Design the driven gear of a small race car's rear axle. It also holds the balls of a friction differential. The datum is the gear's middle plane.

1. It meshes with an 18-tooth brass pinion, module 0.6, 20 degrees, at 29.7 mm centres, for a ratio of 4.5:1. The pinion's teeth reach from -2.6 to +2.8 mm.
2. It turns on a 7.92 mm aluminium journal.
3. Steel balls of 3 mm pass the drive to two hardened washers, 12 bore and 26 outside, pressed together with 325 N. Their facing sides are at ±1.5 mm. The washers' holders are 29 mm across and come as close as 1.9 mm.
4. The drive peaks at 0.2 N m, and the balls must not slip below 0.4 N m. Take 0.07 as the greased friction.
5. It runs open, indoors and without oil on the teeth. One is made a year.

The ratio asks for 81 teeth, which also gives the 29.7 mm centres. Acetal runs dry against brass and can be hobbed from a turned blank, so one gear needs no mould.

The rim is 5 mm wide, all within the pinion's teeth. At the differential's slip, 0.43 N m, a tooth carries 17.7 N. With a form factor of 0.43 it is stressed by 17.7/(5 x 0.6 x 0.43) = 14 MPa, modest for acetal. The teeth are thinned by 0.08 mm for backlash.

A recess of 31 mm on each side lets the 29 mm holders in and leaves a 2.4 mm web. The 3 mm balls stand 0.3 mm out of it on each side, so the washers touch only them.

Eight balls sit at 9.5 mm radius, the middle of the washers. They slip at 2 x 325 x 9.5 x 0.07 = 432 N mm. Their holes are 3.1 mm, so they roll freely. The bore is 8 mm.

CAD program (build123d, mm):

```python
"""Spur gear."""

import math
from build123d import *

SIDES = (1, -1)  # the gear's two faces, and the two flanks of a tooth
UP = (0, 0, 1)
AFT = (0, 1, 0)
LEFT = (1, 0, 0)
ON = (Align.CENTER, Align.CENTER, Align.MIN)
MODULE = 0.6
SPUR_TEETH = 81
BACKLASH = 0.08
SPUR_W = 5
SPUR_WEB = 2.4
SPUR_RECESS_D = 31
JOURNAL_D = 8
DIFF_BALLS, DIFF_BALL_D, DIFF_BALL_R = 8, 3, 9.5


def place(at, z=UP, x=None):
    return Location(Plane(origin=at, z_dir=z, x_dir=x or (AFT if abs(z[0]) == 1 else LEFT)))


def gear_outline(teeth):
    """Involute teeth of 20 degrees, the first on +x."""
    pitch, angle = MODULE * teeth / 2, math.radians(20)
    base, tip, root = pitch * math.cos(angle), pitch + MODULE, pitch - 1.25 * MODULE
    involute = lambda a: math.tan(a) - a
    half = lambda r: (math.pi * MODULE / 2 - BACKLASH) / (2 * pitch) + involute(angle) - involute(math.acos(min(base / r, 1)))
    start, step = max(base, root), 2 * math.pi / teeth
    with BuildSketch() as sketch:
        with BuildLine():
            for k in range(teeth):
                at = lambda r, side, turn=k * step: (r * math.cos(turn + side * half(r)), r * math.sin(turn + side * half(r)))
                for side in SIDES:
                    ThreePointArc(at(start, side), at(pitch, side), at(tip, side))
                    if start > root:
                        Line(at(root, side), at(start, side))
                Line(at(tip, -1), at(tip, 1))
                Line(at(root, 1), at(root, -1, (k + 1) * step))
        make_face()
    return sketch.sketch


BALL_HOLE_D = DIFF_BALL_D + 0.1

with BuildPart() as spur:
    extrude(gear_outline(SPUR_TEETH), SPUR_W / 2, both=True)
    with Locations(*[place((0, 0, s * SPUR_WEB / 2), (0, 0, s)) for s in SIDES]):
        Cylinder(SPUR_RECESS_D / 2, SPUR_W, align=ON, mode=Mode.SUBTRACT)
    Hole(JOURNAL_D / 2)
    with PolarLocations(DIFF_BALL_R, DIFF_BALLS):
        Hole(BALL_HOLE_D / 2)

result = spur.part
```
